Fingers turn this grip to shift the table of a solder paste printer, where one turn moves it 0.75 mm and a correction of 0.05 mm must be easy to make against roughly 0.1 N m. It goes on a steel spindle 7.96 mm across that stands 16.4 mm out of a nylon washer of 16 mm diameter; counted from the washer's face, the spindle has a flat 1 mm deep from 1 to 9 mm, meant for an M4 set screw 8 mm long. Pushed against the washer, it must leave the spindle no end float; it is handled with paste on the fingers and cleaned with alcohol, and the yearly need is 1,800.

A correction of 0.05 mm is 24 degrees of turn. On a grip 27 mm across, that is 5.7 mm at the rim, which fingers can judge, and 0.1 N m needs only 0.1 / 0.0135 = 7.4 N there. The grip is 22 mm long. Fingers with paste on them would slip on a smooth one, so it has a straight knurl of 1 mm pitch along its whole length, 27 mm across when finished. The grooves are open at both ends, so a brush with alcohol clears them. The program shows the grip as a plain cylinder of the finished size, and a note calls for the knurl.

It is turned from 6061-T6, knurled and then anodised, which stands up to paste and alcohol.

A neck 22 mm across and 10 mm long sits between grip and washer and holds the set screw 5 mm from the washer, at the middle of the flat. The flat lies 3 mm from the axis, so the 8 mm screw ends at 11 mm, flush with the neck. A thinner neck would leave it sticking out.

The 8 mm bore is 20 mm deep, 3.6 mm more than the spindle needs. The neck therefore meets the washer before the spindle meets the bottom, and the end float is gone. The bore is blind, so no paste gets in from the front.

The part in CadQuery (millimetres):

```python
"""Adjuster knob."""

import cadquery as cq

EDGE = 0.5  # usual chamfer
M4 = 4
M8 = 8
# Grip: straight knurl, 1 mm pitch, 27 across when finished; shown as a plain cylinder
KNOB_D, KNOB_L, NECK_D, NECK_L, KNOB_BORE_L = 27, 22, 22, 10, 20

neck = cq.Workplane("XY").circle(NECK_D / 2).extrude(NECK_L)
screw_hole = (
    cq.Workplane("XZ", origin=(0, 0, NECK_L / 2))
    .circle(M4 / 2)
    .extrude(NECK_D / 2)
)

knob = (
    cq.Workplane("XY", origin=(0, 0, NECK_L))
    .circle(KNOB_D / 2)
    .extrude(KNOB_L)
    .faces("|Z")
    .edges()
    .chamfer(EDGE)
    .union(neck)
    .faces("<Z")
    .workplane()
    .hole(M8, KNOB_BORE_L)
    .cut(screw_hole)
)

result = knob
```
